A small servo has to show its type and maker for as long as it is in use.
- Place: a flat recess in the top of a black glass-filled nylon case, 16.3 x 10.5 mm, 0.2 mm deep, with 0.6 mm corner radii.
- Fingers and linkage rods brush over the case there, and nothing may catch on an edge.
- It is put on by hand or by a simple applicator after the servo has passed its test, so it needs some room to be placed.
- Surroundings: -15 to 70 °C, humid air, traces of silicone grease.
- 200,000 a year, for a cheap product.

The recess sets the outline, and what remains open is the film and the gap. I choose silver PET film with adhesive on its back. It does not soften at 70 °C or swell in damp air as paper would, and print stands out on it against a black case.

At 16 x 10.2 mm the label has 0.15 mm of room on each side, enough to place it without its edge riding up on the rim. Its corners have the recess's own 0.6 mm radius, because a sharp corner is the first to lift. With 0.1 mm of thickness it lies about 0.1 mm below the rim, so a finger or rod slides over it.

A flat outline in this number is kiss-cut on the roll with a rotary die. That holds the size to about 0.1 mm, so the largest label still has 0.1 mm of room on each side. A steel-rule die can be 0.25 mm out, which would leave almost none. The grease is the one risk: the recess must be wiped before the label goes on.

CAD program (CadQuery, mm):

```python
"""Label."""

import cadquery as cq

LABEL_W = 16
LABEL_L = 10.2
LABEL_R = 0.6
LABEL_T = 0.1

result = (
    cq.Workplane("XY")
    .rect(LABEL_W, LABEL_L)
    .extrude(LABEL_T)
    .edges("|Z")
    .fillet(LABEL_R)
)
```
